- While an arc lamp burns in its closed house, the operator centres it front to back by a knob on the rear wall. This part links that knob to the lamp's carrier, 2 mm each way and 0.5 mm a turn.
- Distances run rearward from the lamp's axis, all on one line.
- Fork, −60 to −44 mm: plain 5 mm bore. The spindle turns here and must not shift lengthwise. Another 30 mm is free in front.
- Carrier lug, 19 to 38 mm at mid-travel: threaded M6 × 0.5 right through.
- Rear wall, 89 to 95 mm: 10.5 mm hole. Fork, carrier and spindle also move 2 mm sideways together, and must not touch it.
- Knob, from 95.5 mm: 6 mm bore, ending at 109.5 mm.
- The spindle goes in from the rear.
- Load: under 10 N along the axis. It is hot near the lamp, and grease is not allowed.
- 40 a year.

One slim shaft, 172 mm long, does the whole job. It is turned from 303 stainless, which needs no plating in the heat and carries little of it to the knob.

- The front journal is 4.97 mm thick. It passes through the carrier's thread on the way in, then runs in the fork's 5 mm bore.
- Two grooves, 4 mm across and 0.8 mm wide, lie at the fork's faces. Clips 0.7 mm thick in them hold the spindle lengthwise with about 0.2 mm of play, which the operator takes up by turning on.
- The M6 × 0.5 thread runs from 26 to 41 mm. Over the carrier's travel 10 to 14 mm of it stays engaged, and the lug never reaches the thread's rear end.
- The rear shank is 5.97 mm, for the knob's bore. In the 10.5 mm wall hole it has 2.26 mm all round, enough for the 2 mm of sideways travel.
- It ends at 109 mm, just short of the knob's floor.

The part in CadQuery (millimetres):

```python
"""Centring spindle."""

import cadquery as cq


def stepped(start, *steps):
    """A stepped shaft from the height start; each step is (diameter, height at which it ends)."""
    heights = [start, *[z for _, z in steps]]
    outside = [(d / 2, z) for (d, end), begin in zip(steps, heights) for z in (begin, end)]
    return (
        cq.Workplane("XZ")
        .polyline([(0, start), *outside, (0, heights[-1])])
        .close()
        .revolve(360, (0, 0), (0, 1))
    )


LAMP_HALF = 85
LAMP_REAR = 95
FORK_SPAN = (-60, -44)
LAMP_KNOB = (LAMP_HALF + 0.05, LAMP_HALF + 18)
CARRIER_LUG = (19, 38)
REAR_KNOB = LAMP_REAR + 0.5 - LAMP_HALF
CLIP_GROOVES = [FORK_SPAN[0] - 0.8, FORK_SPAN[1]]
CENTRING_THREAD = (CARRIER_LUG[1] - 12, CARRIER_LUG[1] + 3)

grooves = [step for z in CLIP_GROOVES for step in ((4.97, z), (4, z + 0.8))]
end = REAR_KNOB + LAMP_KNOB[1] - 4.5
spindle = stepped(
    FORK_SPAN[0] - 3,
    *grooves,
    (4.97, CENTRING_THREAD[0]),
    (6, CENTRING_THREAD[1]),  # M6 x 0.5
    (5, CENTRING_THREAD[1] + 1.5),
    (5.97, end),
)

result = spindle
```
